This piece sits on the back of a right hand and carries a hand-pose reader. Datum: midway between the outer shafts' ends; x to the little finger, y to the fingertips, z up.

- Four potentiometers, 9.8 × 11.8 × 5.85 mm, front face 10 mm below the shaft end. Shafts point up at x = ±9.5 (ends at z = 7) and ±28.5 (z = 0); terminals face the wrist. Folded lugs reach 7 mm below the front face. An 11 mm hub turns on each shaft, from its end 7.5 mm down, with a neck 5 mm wide and 6 mm deep toward the finger.
- A fifth has its shaft end at (-25.3, -31, -9.4). From there the shaft runs forward into this piece, 22° toward the thumb and 6° down.
- Two stacked boards, 33 × 20 mm, centred at (0.7, -25.8, -8), front edge tipped down 20°; M2 screws from below, at their middle and 10 mm toward the little finger. Socket tails stand 1.5 mm below the lower board.
- Three 1.2 mm leads reach each finger sensor from the front; four go on to the boards. Two supply leads from the thumb are tied down beside the fifth sensor with 0.6 mm cord.
- Hands to 95 mm wide, on 2 mm foam; an 8 mm palm strap.
- Loads: 5 N sideways, up to 130 mm from a sensor; 20 N on the boards; 20 N strap tug.
- Indoors. 20 a year.

Five sensors, the boards and the strap must hold fixed places over a curved hand. One PLA print does this at 20 a year. It prints on its front face, so the arch stands upright and its curve lies within the layers.

- The underside has a 55 mm radius. The thumb's end runs down into a deep wing; the other is short and flared for broad hands.
- Each finger sensor drops into a pocket with 0.15 mm play a side and rests on two ledges. The 7.4 mm gap between them is the wire way. Low-melt glue fills the play and holds each sensor in.
- The fifth sensor carries the whole thumb chain. A floor, a rear ledge and 2.1 mm walls hold it; its upper side is open, for fitting, and the same glue keeps it from sliding out.
- The strap doubles back, so a 20 N tug is 40 N on a 3.6 mm bar: 40 × 8.6/8/4.6 = 9 MPa across the layers.
- The boards lie on a 5.6 mm thick bracket round a window for the leads. Its strength under 20 N is to be tested.

CAD program (CadQuery, mm):

```python
"""Base."""

import math
import cadquery as cq


def pos(x, y, z=0.0):
    """A shift."""
    return cq.Location((x, y, z))


def rot(x=0.0, y=0.0, z=0.0):
    """Turns about x, then the turned y, then the turned z."""
    origin = (0, 0, 0)
    return cq.Location(origin, (1, 0, 0), x) * cq.Location(origin, (0, 1, 0), y) * cq.Location(origin, (0, 0, 1), z)


def on(place):
    """A workplane at a place."""
    return cq.Workplane(cq.Plane(place))


def block(place, low, high):
    """A box between two corners, given in the frame of a place."""
    return on(place * pos(*low)).box(*(b - a for a, b in zip(low, high)), centered=False)


LEAD_IN = 0.3  # at the mouths of the upright pockets
POT_W, POT_HEEL, POT_TOE, POT_DEPTH = 9.8, 5.0, 6.5, 5.5
FRAME_T = 0.35
LUG_W, LUG_DEPTH = 2.2, 7.0
SEAT_DEPTH = POT_DEPTH + FRAME_T
BUSH_D = 8.2
SHAFT_L = 10.0
COLLAR_Z = 2.5
TERMINAL_T = 0.3
POCKET_PLAY = 0.15  # a side
POT_L = POT_HEEL + POT_TOE + TERMINAL_T
POCKET_W, POCKET_L = POT_W + 2 * POCKET_PLAY, POT_L + 2 * POCKET_PLAY
WIRE_D = 1.2
SPREAD_PITCH, INNER_RISE = 19.0, 7.0
SPREAD_SHAFTS = [((n - 1.5) * SPREAD_PITCH, 0, INNER_RISE * (n in (1, 2))) for n in range(4)]
BASE_FRONT, BASE_REAR, BASE_EDGE = 10.5, -10.0, 1.4
ARCH_R, ARCH_TOP = 60.0, -1.0
UNDER_R, UNDER_TOP, UNDER_HALF = 55.0, -13.5, 31.0
WING_X, WING_INNER, WING_KNEE, WING_TIP, WING_LOW, WAIST_X = 46.5, 39.0, -32.0, 44.8, -39.2, 35.5
FLARE_ANGLE, FLARE_END, FLARE_BAR, PRONG_R = 18, 44.5, (42.0, -21.6), 1.5  # the little finger's end is short and flared, so that a hand of any breadth lies on the pad
FLANK_X, WING_HEEL_Z, WING_REAR, WING_SWEEP, WING_LEAN, WAIST_R = 45.5, -23.0, -2.2, 25, 11, 10.0
PALM_BAR, PALM_BAR_D, PALM_SLOT, PALM_Y = (-41.0, -37.0), 3.6, 2.7, 4.2
HUB_ROOM_D, NECK_ROOM = 12.4, 6.6
CHANNEL_W, MOUTH_W, GALLERY_HALF, GALLERY_FRONT, GALLERY_H = 7.4, 13.0, 26.0, -3.6, 4.4  # wire ways under the arch
ROOT = pos(-25.3, -31, -9.4) * rot(z=22) * rot(x=-6)  # end of the thumb root shaft, y along it into the base
ROOT_ROLL, CORNER_X, CORNER_REAR, CORNER_LOW = -40, -19.5, -30.0, -19.5
ROOT_BACK, ROOT_RISE = 4.5, 3.5  # the ledge behind the root sensor
ROOT_WALL, ROOT_PLAY = 2.1, 0.1  # floor, side walls and the front wall under its bush
TIE_LUG_W, TIE_LUG_H, TIE_LUG_END, TIE_LUG_BAR = 2 * WIRE_D, 5.0, 7.8, 2.0  # beside the root sensor; the thumb's supply leads are bound to it
CORD_T, CORD_W, CORD_Z = 0.6, 2.4, 4.8
BRACKET = [(-22, -14), (-22, -21), (-16, -27), (-3, -30.5), (16, -30), (24, -24), (24, -7), (14.5, -7), (14.5, -10), (16.5, -13), (16.5, -21), (-14.5, -23.8), (-17, -18.5), (-19.5, -14)]
BRACKET_T, BRACKET_DROP, BRACKET_R, BRACKET_EDGE, BRACKET_HEEL, BOARD_ROOM = 5.6, 2.0, 1.5, 0.8, -2.4, 0.6
SCREW_GRIP, SCREW_HOLE, HEAD_HOLE = 2.2, 2.4, 4.2  # for ISO 4762 M2 from the palm's side
HUB_H = SHAFT_L - COLLAR_Z
STRAP_SLOT = 8.6
ARM_R = 1.0
STACK = pos(0.7, -25.8, -8) * rot(z=5) * rot(-20, -3, 0)
BOARD_L, BOARD_W, BOARD_T, BOARD_R, PITCH = 33.0, 20.0, 1.6, 0.5, 2.54
BOARD_GAP = 3.0
SOCKET_D = 1.1
SOCKET_L = 3.6
UPPER_Z = BOARD_T + BOARD_GAP
END_X = 6 * PITCH
SCREWS = [(0.0, -0.6), (10.0, -0.6)]  # from the boards' middle


def pocket_outline(place, wider=0.0):
    """A sensor's outline with play, square to its shaft."""
    return on(place).center(0, POT_L / 2 - POT_HEEL).rect(POCKET_W + 2 * wider, POCKET_L + 2 * wider)


SPREAD_POTS = [pos(*at) * pos(0, 0, -SHAFT_L) * rot(z=180) for at in SPREAD_SHAFTS]
CORNER = ROOT * rot(y=ROOT_ROLL)
ROOT_POT = CORNER * cq.Plane((0, SHAFT_L, 0), (0, 0, -1), (0, -1, 0)).location
TIE_LUG = ROOT_POT * pos(0, POCKET_L - POT_HEEL - POCKET_PLAY + TIE_LUG_W / 2, 0)


def arch(x, radius, top):
    """Height of an arch at x."""
    return top - radius + math.sqrt(radius ** 2 - x ** 2)


wing_top, under_end, flare = arch(WING_X, ARCH_R, ARCH_TOP), arch(UNDER_HALF, UNDER_R, UNDER_TOP), math.radians(FLARE_ANGLE)
flare_x, end_top = UNDER_R * math.sin(flare), arch(FLARE_END, ARCH_R, ARCH_TOP)
flare_z = arch(flare_x, UNDER_R, UNDER_TOP)
end_low = flare_z - (FLARE_END - flare_x) * math.tan(flare)


def board_bracket():
    """Its underside keeps above the arch and rises toward the wrist; a shoulder stiffens it at each end of the boards."""
    bracket = (
        cq.Workplane("XY")
        .polyline(BRACKET)
        .close()
        .extrude(WING_LOW)
        .edges("|Z")
        .filter(lambda e: e.Center().y < BRACKET[0][1] - 1)
        .fillet(BRACKET_R)
    )
    bracket = (
        bracket.cut(block(STACK * pos(0, 0, -BRACKET_T), (-60, -60, -60), (60, 60, 0)))
        .faces(cq.selectors.DirectionMinMaxSelector(cq.Plane(STACK).zDir, False))
        .edges()
        .fillet(BRACKET_EDGE)
    )
    bracket = bracket.cut(block(STACK * pos(0, BRACKET_HEEL, -BRACKET_T) * rot(x=-35), (-60, -60, -60), (60, 60, 0)))
    side_top = arch(UNDER_HALF, ARCH_R - BRACKET_DROP, ARCH_TOP - BRACKET_DROP)
    bracket = bracket.intersect(
        cq.Workplane("XZ")
        .moveTo(-UNDER_HALF, side_top)
        .threePointArc((0, ARCH_TOP - BRACKET_DROP), (UNDER_HALF, side_top))
        .lineTo(UNDER_HALF, flare_z - (UNDER_HALF - flare_x) * math.tan(flare))
        .lineTo(flare_x, flare_z)
        .threePointArc((0, UNDER_TOP), (-UNDER_HALF, under_end))
        .close()
        .extrude(2 * BOARD_W)
    )
    # The boards' seat, the low shoulder on the thumb's side, and a groove for the tails of the sockets
    seat = cq.Sketch().rect(BOARD_L + 2 * BOARD_ROOM, BOARD_W + 2 * BOARD_ROOM).vertices().fillet(BOARD_R + BOARD_ROOM)
    groove_w = SOCKET_D + BOARD_ROOM
    return (
        bracket.cut(on(STACK).placeSketch(seat).extrude(BOARD_W))
        .cut(block(STACK, (-BOARD_L, -BOARD_W, BOARD_T), (0, BOARD_W, BOARD_T + BOARD_W)))
        .cut(
            on(STACK)
            .center(END_X, PITCH)
            .slot2D(4 * PITCH + groove_w, groove_w, 90)
            .extrude(UPPER_Z - PITCH - SOCKET_L - LEAD_IN)
        )
    )


# The arch, with the thumb's wing and the flared end
base = (
    cq.Workplane("XZ", origin=(0, BASE_FRONT, 0))
    .moveTo(-WING_X, wing_top)
    .threePointArc((0, ARCH_TOP), (FLARE_END, end_top))
    .lineTo(FLARE_END, end_low)
    .lineTo(flare_x, flare_z)
    .threePointArc((0, UNDER_TOP), (-UNDER_HALF, under_end))
    .tangentArcPoint((-WING_INNER, WING_LOW), relative=False)
    .lineTo(-WING_TIP, WING_LOW)
    .lineTo(-WING_X, WING_KNEE)
    .close()
    .extrude(BASE_FRONT - CORNER_REAR)
    .edges("|Y")
    .filter(lambda e: abs(e.Center().z - WING_LOW) < 0.01 or abs(e.Center().z - end_low) < 0.01)
    .fillet(PRONG_R)
)

# The wing's flank sweeps back to the waist and leans out toward its tip; the other end loses its rear corner
sweep_back = math.tan(math.radians(WING_SWEEP))
waist, far = BASE_FRONT - (FLANK_X - WAIST_X) / sweep_back, 2 * BASE_FRONT + 20
flank = WAIST_X + (far - waist) * sweep_back
outline = [(-flank, far), (-WAIST_X, waist), (-WAIST_X, -50), (flank, -50), (flank, far)]
plan = cq.Face.makeFromWires(cq.Wire.makePolygon([cq.Vector(x, y, wing_top) for x, y in outline], close=True))
plan = plan.fillet2D(WAIST_R, [v for v in plan.Vertices() if math.hypot(v.X + WAIST_X, v.Y - waist) < 0.01])
lean = cq.Vector(0, math.tan(math.radians(WING_LEAN)) / sweep_back, 1) * 30
base = base.intersect(cq.Workplane(obj=cq.Solid.extrudeLinear(plan.moved(cq.Location(lean * -1)), lean * 2)))
base = base.cut(
    cq.Workplane("YZ")
    .polyline([(WING_REAR, WING_LOW), (BASE_REAR, WING_HEEL_Z), (CORNER_REAR, CORNER_LOW), (CORNER_REAR, WING_LOW)])
    .close()
    .extrude(-WING_X)
)
base = base.cut(
    cq.Workplane("XY")
    .polyline([(WAIST_X, BASE_REAR), (FLARE_END, BASE_REAR), (FLARE_END, WING_REAR)])
    .close()
    .extrude(WING_LOW)
)

# Only the thumb's corner runs on toward the wrist; it ends square to the root shaft
base = base.cut(block(pos(CORNER_X, BASE_REAR), (0, CORNER_REAR, WING_LOW), (2 * WING_X, 0, 0)))
base = base.cut(block(CORNER * pos(0, SHAFT_L - ROOT_WALL), (-20, -20, -20), (20, 0, 20)))
crown = base.faces("%CYLINDER").sort(lambda f: f.Area())[-1]
base = crown.edges().fillet(BASE_EDGE)

# A slot and a bar for the strap at each end; the slot lies above the wing's bar, and inside the other
for (x, z), turn in ((PALM_BAR, 0), (FLARE_BAR, -90)):
    bar = pos(x, PALM_Y, z) * rot(y=turn)
    slot_top = PALM_BAR_D / 2 + PALM_SLOT
    base = base.cut(block(bar, (-7, -STRAP_SLOT / 2, slot_top - 10), (7, STRAP_SLOT / 2, slot_top)))
    base = base.union(on(bar * rot(x=90)).cylinder(STRAP_SLOT + 1, PALM_BAR_D / 2))
base = base.union(board_bracket())

# Wire gallery under the rear edge
gallery_l, gallery_w = GALLERY_FRONT - BASE_REAR + 4, GALLERY_HALF - CHANNEL_W / 2
gallery_x = (GALLERY_HALF + CHANNEL_W / 2) / 2
gallery = (
    cq.Workplane("XZ", origin=(0, GALLERY_FRONT, 0))
    .center(0, UNDER_TOP - UNDER_R)
    .circle(UNDER_R + GALLERY_H)
    .extrude(gallery_l)
    .intersect(
        cq.Workplane("XZ", origin=(0, GALLERY_FRONT, 0))
        .pushPoints([(-gallery_x, 0), (gallery_x, 0)])
        .rect(gallery_w, 60)
        .extrude(gallery_l)
    )
)
base = base.cut(gallery)

# Spread sensors: pocket, room for the hub and neck, relief for the lugs, wire channel and its mouth
for at, pot in zip(SPREAD_SHAFTS, SPREAD_POTS):
    seat = pot * pos(0, 0, -SEAT_DEPTH)
    mouth = [
        pocket_outline(pot * pos(0, 0, z), wider).val()
        for z, wider in ((-1.5 - LEAD_IN, 0), (-1.5, LEAD_IN), (SHAFT_L, LEAD_IN))
    ]
    mouth_w = MOUTH_W if at[2] == 0 else CHANNEL_W + 2
    lug_y, channel_y = (LUG_W + 1) / 2, 0.2 - BASE_REAR
    base = (
        base.cut(pocket_outline(seat).extrude(20))
        .cut(cq.Workplane(obj=cq.Solid.makeLoft(mouth, True)))
        .cut(on(pos(*at) * pos(0, 0, -HUB_H - 0.6)).circle(HUB_ROOM_D / 2).extrude(10))
        .cut(block(pos(*at), (-HUB_ROOM_D / 2, 0, -NECK_ROOM), (HUB_ROOM_D / 2, BASE_FRONT + 1, 10 - NECK_ROOM)))
        .cut(block(seat, (-POCKET_W / 2, -lug_y, -(LUG_DEPTH - SEAT_DEPTH + 0.8)), (POCKET_W / 2, lug_y, 0)))
        .cut(block(seat, (-CHANNEL_W / 2, channel_y - 25, -15), (CHANNEL_W / 2, channel_y, 0)))
        .cut(block(seat, (-mouth_w / 2, -POT_HEEL - 7, -15), (mouth_w / 2, -POT_HEEL - 2, 0)))
    )

# Root sensor: it slides down between the ledge and the front wall, which take the thumb chain's moments; only its upper side is open
floor, back, toe = POCKET_W / 2, -SEAT_DEPTH - ROOT_PLAY, POCKET_L - POT_HEEL - POCKET_PLAY
base = base.union(block(ROOT_POT, (0, toe - POCKET_L, back), (floor + ROOT_WALL, toe + ROOT_WALL, ROOT_WALL)))
ledge_w, ledge_l = ROOT_RISE + floor + ROOT_WALL, POCKET_L
end_w, end_l = ROOT_RISE / 3 + floor, POCKET_L - ROOT_WALL
ledge = cq.Sketch().rect(ledge_w, ledge_l).vertices().fillet(BASE_EDGE)
ledge_end = cq.Sketch().rect(end_w, end_l).vertices().fillet(BASE_EDGE)
base = base.union(
    on(ROOT_POT * pos(0, 0, back))
    .placeSketch(
        ledge.moved(pos(ledge_w / 2 - ROOT_RISE, toe - ledge_l / 2)),
        ledge_end.moved(pos(end_w / 2 - ROOT_RISE / 3, toe - end_l / 2, -ROOT_BACK)),
    )
    .loft(ruled=True)
)
root_seat = ROOT_POT * pos(floor, 0, back)
lug_y = (LUG_W + 0.6) / 2
bush_w = BUSH_D + 2 * POCKET_PLAY
base = (
    base.cut(block(root_seat, (-20, toe - POCKET_L, 0), (0, toe, ROOT_PLAY - back)))
    .cut(block(root_seat, (-20, -lug_y, -(LUG_DEPTH - SEAT_DEPTH + 0.2)), (0, lug_y, 0)))
    .cut(block(root_seat, (-21.4, toe, 0), (-1.4, toe + 2 * ROOT_WALL, POT_DEPTH / 2 + 0.8)))
    .cut(on(ROOT_POT).center(-5, 0).slot2D(10 + bush_w, bush_w).extrude(ROOT_WALL))
)

# The lug for the thumb's supply leads runs on from the pocket's wall; the cord passes through its slot
cord_half = CORD_W / 2 + LEAD_IN
lug = (
    on(TIE_LUG * rot(x=90))
    .center(TIE_LUG_H / 2, TIE_LUG_END / 2)
    .placeSketch(cq.Sketch().rect(TIE_LUG_H, TIE_LUG_END).vertices(">Y").fillet(ARM_R))
    .extrude(TIE_LUG_W / 2, both=True)
    .cut(
        block(
            TIE_LUG,
            (TIE_LUG_BAR, -TIE_LUG_W, CORD_Z - cord_half),
            (TIE_LUG_BAR + 2 * CORD_T, TIE_LUG_W, CORD_Z + cord_half),
        )
    )
)
base = base.union(lug)

# The boards' screws, sunk in the bracket
base = base.cut(on(STACK).pushPoints(SCREWS).circle(SCREW_HOLE / 2).extrude(-SCREW_GRIP))
base = base.cut(on(STACK * pos(0, 0, -SCREW_GRIP)).pushPoints(SCREWS).circle(HEAD_HOLE / 2).extrude(-BRACKET_T))

result = base
```
